Through this part a measuring head rests on the nut of its lifting screw. It also ends the head's travel. Origin: screw axis, at the tops of the nut holder's horns, with the head fully raised; x right, y back, mm.

- Carriage: rear face at y −15.5, with two M4 screws at x ±10, z 8, which reach 7 into this part.
- Nut holder: horns up to x ±14; body 28 wide, 29 deep, z −19 to −8. From each side an M4 screw head, 7 across and 4 long, projects at y 0, z −13.5. The head may lift 0.75 before these catch it.
- The screw is 8 across.
- Lower stop: after 100.5 of descent, on a metal block whose top is at z −124. A 24 mm buffer on that block must stay untouched by this part.
- Upper stop: after 2 of rise, on a 24 mm buffer at z 18.
- Side walls at x ±22; column at y 14.5.
- Loads: 400 N lifting; an estimated 1.0 kN in a drop.
- Quantity: 120 yearly.

One part has to rest on the horns, catch the keeper screws and meet both stops. An upside-down U does all four, milled from 6061-T6 with its resting face and its feet cut in one set-up.

The crosspiece is 16 mm high, which leaves the required 2 mm below the upper buffer. A 10 mm hole passes the screw with 1 mm to spare all round.

The legs stand 29 mm apart, 0.5 mm clear of the holder on each side, and so they also pass outside the 24 mm buffer. They reach down to z −23.5: 124 − 23.5 = 100.5 mm, metal on metal, so the lower stop doesn't creep as rubber would. Each leg has an 8.5 mm hole round a 7 mm screw head, which gives the 0.75 mm of lift.

The load acts 15.5 mm behind the carriage, and the M4 screws sit 8 mm below the top edge. In the estimated drop they share 1000 x 15.5 / 8 = 1.9 kN, about 1 kN each, on 7 mm of the 9 mm of thread.

CAD program (CadQuery, mm):

```python
"""Nut yoke. Carries the head on the nut holder, and is caught on its keeper screws. At the end of the travel its legs stand on the foot block, with the head's strongest objective still 0.2 above the sample plate. Here the screw's axis lies at y 56.5, and the tops of the nut holder's horns at z 204"""

import math
import cadquery as cq

PITCH = {2: 0.4, 2.5: 0.45, 3: 0.5, 4: 0.7, 5: 0.8, 6: 1, 8: 1.25}
CAP_HEAD = {2: 3.8, 2.5: 4.5, 3: 5.5, 4: 7, 5: 8.5, 6: 10, 8: 13}
SCAN_TRAVEL = 100  # so far down, every objective focuses on the sample plate
SCAN_RANGE = (-SCAN_TRAVEL - 0.5, 2)
SCAN_Y = 56.5
SCAN_D = 8
FOOT_BLOCK_Z = (66, 80)
YOKE_Z = (204, 220)
YOKE_HALF = 21
YOKE_SCREWS = (10, 212)
BUFFER_D = 24
BALL_NUT = (13, 11)
NUT_Z = 196
NUT_HOLDER_HALF = 14
NUT_FLOAT = 0.5
KEEPER_M, LIFT_OFF = 4, 0.75  # the heads of two screws in the nut holder lie in the yoke's legs with so much play
CARRIAGE_Y = (35, 41, 51)


def tan(degrees):
    return math.tan(math.radians(degrees))


def tap(m, depth):
    """Blind threads, with the core drilled three pitches further."""
    core = (m - PITCH[m]) / 2
    end = depth + 3 * PITCH[m]
    return (
        cq.Workplane("XY")
        .polyline([(0, 0), (m / 2, 0), (m / 2, depth), (core, depth), (core, end), (0, end + core / tan(59))])
        .close()
        .revolve(360, (0, 0, 0), (0, 1, 0))
    )


(under, top), gap, feet = YOKE_Z, NUT_HOLDER_HALF + NUT_FLOAT, FOOT_BLOCK_Z[1] - SCAN_RANGE[0]

yoke = (
    cq.Workplane("XZ", origin=(0, CARRIAGE_Y[1], 0))
    .polyline([
        (gap, under), (gap, feet), (YOKE_HALF, feet), (YOKE_HALF, top),
        (-YOKE_HALF, top), (-YOKE_HALF, feet), (-gap, feet), (-gap, under),
    ])
    .close()
    .extrude(-(SCAN_Y + BUFFER_D / 2 - CARRIAGE_Y[1]))
)

scan_bore = cq.Workplane("XY", origin=(0, SCAN_Y, under)).circle((SCAN_D + 2) / 2).extrude(top - under)
yoke = yoke.cut(scan_bore)

for x in (-YOKE_SCREWS[0], YOKE_SCREWS[0]):
    yoke = yoke.cut(tap(4, 9).translate((x, CARRIAGE_Y[1], YOKE_SCREWS[1])))

keeper_bore = (
    cq.Workplane("YZ", origin=(-YOKE_HALF, SCAN_Y, NUT_Z - BALL_NUT[1] / 2))
    .circle(CAP_HEAD[KEEPER_M] / 2 + LIFT_OFF)
    .extrude(2 * YOKE_HALF)
)
yoke = yoke.cut(keeper_bore)

result = yoke
```
